The healthy hand wears a light fingerless glove with a switch in its palm. What's missing is the piece across the knuckles that joins the glove's back to its palm and lets four fingers through.

Take the middle of the hand as x 0, and the inner face of the palm panel as y 0, with the back of the hand toward -y. At the knuckles the back panel is 98 mm wide and reaches y -36, with corners of radius 34. The palm panel is 1.5 mm thick, from y 0 to 1.5. Short finger tubes, 22 mm outside and 19 inside, are sewn on at (±33, -13) and (±11.5, -22).

The glove is pulled on and off several times a day; otherwise it carries almost no load. One per set, 20,000 sets a year.

It lies flat across the knuckles, so a die-cut piece is enough and no last is needed. I use a 1.5 mm stretch fabric: the openings have to give when a knuckle passes through.

The outline follows the back panel, 98 mm wide with 34 mm corners. On the other side it runs on to y 1.5, so that it also covers the edge of the palm panel. That makes it 37.5 mm deep.

Four holes of 19 mm match the inside of the finger tubes, so no edge stands out against the finger. The strips between neighbouring holes are at least 4 mm wide. The narrowest place is beside the outer holes, at the rounded corners, with about 3.4 mm of cloth. The finger tube's 1.5 mm wall stands on that too, so only about 1.9 mm is left for the seam to the back. The sewer has to keep close to the edge there. Narrower finger tubes, with holes to match, would leave more, but they would pinch the fingers.

The part in FreeCAD (millimetres):

```python
"""Mirror gusset."""

import math

import FreeCAD as App
import Part
from FreeCAD import Vector

KNIT = 1.5
MIRROR_BACK = [(-16, -29, 29, 34, 27, 27), (0, -30, 30, 34, 28, 28), (16, -32, 32, 35, 30, 30), (32, -39, 39, 37, 34, 34), (48, -46, 46, 39, 37, 37),
               (64, -50, 50, 40, 38, 38), (80, -51, 51, 40, 38, 38), (96, -49, 49, 36, 34, 34), (112, -42, 42, 28, 26, 26)]
STUB_D = 22
STUBS = [(-33, -13), (-11.5, -22), (11.5, -22), (33, -13)]  # on the gusset at the knuckles


def gusset_outline():
    _, x0, x1, depth, radius, _ = MIRROR_BACK[-2]
    top_left = Vector(x0, KNIT, 0)
    top_right = Vector(x1, KNIT, 0)
    right = Vector(x1, radius - depth, 0)
    bottom_right = Vector(x1 - radius, -depth, 0)
    bottom_left = Vector(x0 + radius, -depth, 0)
    left = Vector(x0, radius - depth, 0)
    k = radius * (1 - math.sqrt(0.5))  # from the corner's sides to the middle of its arc
    edges = [
        Part.LineSegment(top_left, left).toShape(),
        Part.Arc(left, Vector(x0 + k, k - depth, 0), bottom_left).toShape(),
        Part.LineSegment(bottom_left, bottom_right).toShape(),
        Part.Arc(bottom_right, Vector(x1 - k, k - depth, 0), right).toShape(),
        Part.LineSegment(right, top_right).toShape(),
        Part.LineSegment(top_right, top_left).toShape(),
    ]
    return Part.Face(Part.Wire(edges))


gusset = gusset_outline().extrude(Vector(0, 0, KNIT))
holes = [Part.makeCylinder(STUB_D / 2 - KNIT, KNIT + 2, Vector(x, y, -1)) for x, y in STUBS]
gusset = gusset.cut(holes)

result = gusset
Part.show(result)
```
